This piece closes the writing end of a felt pen, holds the nib and carries the cap. Datum: the plane where barrel side and cap side part, at the cap's rim.

- Barrel: PP tube, 8.0 mm outside, 6.6 mm bore. An ink reservoir starts 6 mm inside it.
- Nib: 2.0 mm fibre rod, stepped to 1.3 mm at 7.3 mm behind its point. The point stands 17.5 mm from the datum, and the nib is pushed in from the front.
- Cap: a 6.5 mm mouth guides it. Inside, a sealing bead of 3.38 mm bore grips 11 mm from the datum, in a cup whose floor is 18.5 mm away.
- Pulling the cap takes about 30 N and must not draw this piece from the barrel.
- Water-based ink must not leak at the barrel, and air must replace the ink used.
- 150,000 a year.

PP resists the ink and is springy enough for push fits, and at 150,000 a year a mould is the obvious route.

A 1.2 mm flange parts the two sides. Behind it a 6.7 mm spigot, 6 mm long, enters the 6.6 mm tube. Two barb rings of 6.88 mm bite into the bore, to seal it and hold against the cap's pull. The pin that forms the spigot's bore leaves first, so the spigot can bend inward as the barbs strip from the mould.

In front, a 6.4 mm seat guides the cap's mouth. A cone leads down to a 3.6 mm nose, straight for 3 mm, so the cap's bead has a true cylinder to seal on.

The nib sits in a 1.8 mm bore, 0.2 mm tight. Its step stops on a shoulder 10.2 mm from the datum, which sets how far the point stands out. A groove beside it, 0.5 mm wide and 0.3 deep, lets air in.

The model, in build123d:

```python
"""Nib holder. The cap's mouth meets the flange at z = 0; the nose points down."""

from math import copysign, radians, tan
from build123d import *

PEN_D = 8
BARREL_BORE = 6.6
PEN_GRIP, LAND = 0.1, 2.8  # seats are straight over a land, and have draft beyond it
BARB_GRIP, BARB_W, BARB_ATS = 0.28, 0.7, (1, 2.3)  # two rings on the spigot bite into the barrel and seal it
LEAD_IN = 0.3
CAP_WALL = 0.75
CAP_SEAT = 5
CAP_PLAY = 0.1
BAND = 1.2  # flange of the nib holder
SPIGOT_LEN, SPIGOT_BORE = 6, 4.6  # the bore is measured at the spigot's end
NOSE_LEN, NOSE_D, NOSE_LAND = 8, 3.6, 3
VENT_W, VENT_DEPTH = 0.5, 0.3  # air groove beside the nib
NIB_D = 2
NIB_GRIP = 0.2
NIB_NECK = 1.4
DRAFT = 1


def slope(angle):
    return tan(radians(angle))


CAP_BORE = PEN_D - 2 * CAP_WALL
SPIGOT_D = BARREL_BORE + PEN_GRIP


def seat_profile(d, root_z, length, barbs=()):
    """Radius and height along a push-fit seat from its root: the land with its barb rings, the drafted rest, the lead-in. A negative length points down."""
    way, tip_r, barb_r = copysign(1, length), d / 2 - (abs(length) - LAND) * slope(DRAFT), (BARREL_BORE + BARB_GRIP) / 2
    rings = [(r, root_z + way * (at + step)) for at in barbs for r, step in ((d / 2, -BARB_W / 3), (barb_r, 0), (d / 2, 2 * BARB_W / 3))]
    return [(d / 2, root_z), *rings, (d / 2, root_z + way * LAND), (tip_r, root_z + length - way * 2 * LEAD_IN), (tip_r - LEAD_IN, root_z + length)]


tip_z, tail_z, nib_r = -CAP_SEAT - NOSE_LEN, BAND + SPIGOT_LEN, (NIB_D - NIB_GRIP) / 2
with BuildPart() as holder:
    with BuildSketch(Plane.XZ):
        Polygon((0, tip_z), (NOSE_D / 2 - LEAD_IN / 2, tip_z), (NOSE_D / 2, tip_z + LEAD_IN), (NOSE_D / 2, tip_z + NOSE_LAND),
                *reversed(seat_profile(CAP_BORE - CAP_PLAY, 0, -CAP_SEAT)), (PEN_D / 2, 0),
                (PEN_D / 2 - BAND * slope(DRAFT), BAND), *seat_profile(SPIGOT_D, BAND, SPIGOT_LEN, BARB_ATS), (0, tail_z), align=None)
    revolve(axis=Axis.Z)
    with BuildSketch(Plane.XZ):
        Polygon((0, tip_z), (nib_r, tip_z), (nib_r, tip_z + LAND), (NIB_NECK / 2, tip_z + LAND),
                (SPIGOT_BORE / 2 - (tail_z + CAP_SEAT) * slope(DRAFT), -CAP_SEAT), (SPIGOT_BORE / 2, tail_z), (0, tail_z), align=None)
    revolve(axis=Axis.Z, mode=Mode.SUBTRACT)
    with Locations((0, 0, tip_z)):
        Box(VENT_W, nib_r + VENT_DEPTH, NOSE_LEN, align=(Align.CENTER, Align.MIN, Align.MIN), mode=Mode.SUBTRACT)

result = holder.part
```
